- Holds a gear pump and its geared motor face to face on a machine's deck, with a flexible coupling between them.
- Datum: the deck, and the point midway between the two shaft ends.
- Both units have a 78 mm square flange, a 39.95 mm pilot 3 mm high, and four M5 screws on a 66 mm square.
- Each shaft is 12 mm thick and ends 46 mm from its flange. The coupling, 30 mm across and 54 mm long, wants 18 mm between the ends.
- Shaft height: 55 mm.
- Deck threads: M6, 20 mm either way along the shafts and 30 mm either way across them.
- A sheet-steel guard over the coupling, 81 mm long, stands on the bracket's foot under the same four screws.
- Torque up to 10.4 N m; the pump weighs 2.4 kg, the motor 2.1 kg, both overhung.
- The shafts should line up within about 0.1 mm.
- Glue may drip on it. 400 a year.

Two shafts of 46 mm and an 18 mm gap put the flange faces 110 mm apart. A U folded from one 6.35 mm plate gives both faces and the foot without welding, which would pull them out of line.

Folding alone doesn't align shafts either. I bend the walls with 1 mm extra on each outer face, then mill both seats parallel and ream the two 40 mm pilots in line. The finished walls are 5.35 mm thick, enough to tap M5 directly, with more than six turns of thread.

The bend has a 9 mm inner radius, which leaves 81.3 mm of flat foot for the guard. The flange's lower edge sits 16 mm above the deck, and the milled face is flat from about 10 mm up, so the flange seats fully. At 84 mm wide and 96 mm high the walls just frame the 78 mm flanges.

The motor's 10.4 N m and the pump's reaction to it meet within the bracket, so the foot screws carry little more than weight. The bracket is S235, powder-coated with its threads and pilot bores plugged and an 80 mm square masked on each milled face. Powder under a flange would tilt it and let its screws slacken.

CAD program (CadQuery, mm):

```python
"""Pump bracket."""

import cadquery as cq


def grid(first, second):
    return [(a, b) for a in first for b in second]


def pair(half, middle=0):
    return (middle - half, middle + half)


QUARTER = 6.35
CLEAR = {3: 3.4, 4: 4.5, 5: 5.5, 6: 6.6, 8: 9}
PUMP_AXIS = 55
PUMP_SEAT = 40
BRACKET, BRACKET_SCREWS, FLANGE_HOLES = (110, 84, 96), grid(pair(20), pair(30)), grid(pair(33), pair(33))
BRACKET_BEND = 9
BRACKET_STOCK = 1  # faced off each wall after bending, so that the shafts of pump and motor stand in line


def bent_bracket():
    """The pump bracket as it leaves the brake."""
    length, width, height = BRACKET
    wall = length / 2 + BRACKET_STOCK
    inside = (
        cq.Workplane("XY", origin=(0, 0, QUARTER))
        .box(2 * (wall - QUARTER), 2 * width, 2 * height, centered=(True, True, False))
        .edges("|Y and <Z")
        .fillet(BRACKET_BEND)
    )
    screws = cq.Workplane("XY").pushPoints(BRACKET_SCREWS).circle(CLEAR[6] / 2).extrude(QUARTER)
    return (
        cq.Workplane("XY")
        .box(2 * wall, width, height, centered=(True, True, False))
        .edges("|Y and <Z")
        .fillet(BRACKET_BEND + QUARTER)
        .cut(inside)
        .cut(screws)
    )


length, width, height = BRACKET
pump = cq.Workplane("YZ", origin=(0, 0, PUMP_AXIS))

result = (
    bent_bracket()
    .intersect(cq.Workplane("XY").box(length, 2 * width, 4 * height))  # the two flange seats
    .cut(pump.circle(PUMP_SEAT / 2).extrude(length, both=True))
    .cut(pump.pushPoints(FLANGE_HOLES).circle(5 / 2).extrude(length, both=True))
)
```
